Each corner of the spraying drone's frame is a block with a cable chamber open at the top. We need a lid that keeps spray and rain off the cables and comes off for repairs. It need not seal, because the chamber drains below.

Plan positions in mm from the aircraft's centre:
- Chamber corners: (135, 144), (135, 161), (156, 182), (182, 156), (166, 140), (166, 122), (149, 120), (139, 130), (140, 138).
- M4 threads in the block's flat top: (176, 138) and (138, 176).
- Keep clear of the battery, at x below 124 from y = 170, and of a wall that ends at x = 131 between y = 164 and 166.
- That wall widens to x = 145 from 8 mm above the block.
- On the front corners, the edge of the nose cover crosses over the block near x = 148, from y = 166 to 197 and at least 6 mm above it.

Two corners are mirror images of the other two. The only load is a hand leaning on it. 4,000 a year.

The lid has to bridge a small opening and dodge its neighbours, so a flat plate does the job. I cut it by laser from 2 mm 5052 sheet, which resists fertiliser once anodised and needs no tool.

The plate is flat, with plain holes and no countersinks. Turned over, it fits the mirrored corners, so one part serves all four.

The outline overlaps the chamber by at least 3 mm all round. Its inner edge stands at x = 126 beside the chamber, then steps out to x = 133 from y = 163. That leaves 1.7 mm to the wall's nearest corner and 9 mm to the battery.

Two 4.5 mm holes take M4 button-head screws. With 2 mm of sheet and a 2.2 mm head, the stack is 4.2 mm high and stays under the nose cover's edge at 6 mm and the 8 mm where the wall widens.

The part in build123d (millimetres):

```python
"""Corner cover."""

from build123d import *

CORNER_POSTS = [(176, 138), (138, 176), (133, 137), (155, 115)]  # M4 threads in the block; the cover's screws use the first two
COVER_T = 2
COVER_OUTLINE = [(154, 107, 4), (184, 107, 3), (196, 148, 3), (148, 196, 3), (133, 196, 3), (133, 163, 2), (126, 160, 2), (126, 135, 4)]
CLEAR = {3: 3.4, 4: 4.5, 5: 5.5}


def outline(points):
    """A face through (x, y) or (x, y, corner radius)."""
    if sum(a[0] * b[1] - b[0] * a[1] for a, b in zip(points, points[1:] + points[:1])) < 0:
        points = points[::-1]
    face = Face(Wire.make_polygon([p[:2] for p in points]))
    for x, y, radius in (p for p in points if len(p) == 3):
        face = face.fillet_2d(radius, [face.vertices().sort_by_distance((x, y, 0))[0]])
    return face


with BuildPart() as cover:
    with BuildSketch():
        add(outline(COVER_OUTLINE))
        with Locations(*CORNER_POSTS[:2]):
            Circle(CLEAR[4] / 2, mode=Mode.SUBTRACT)
    extrude(amount=COVER_T)

result = cover.part
```
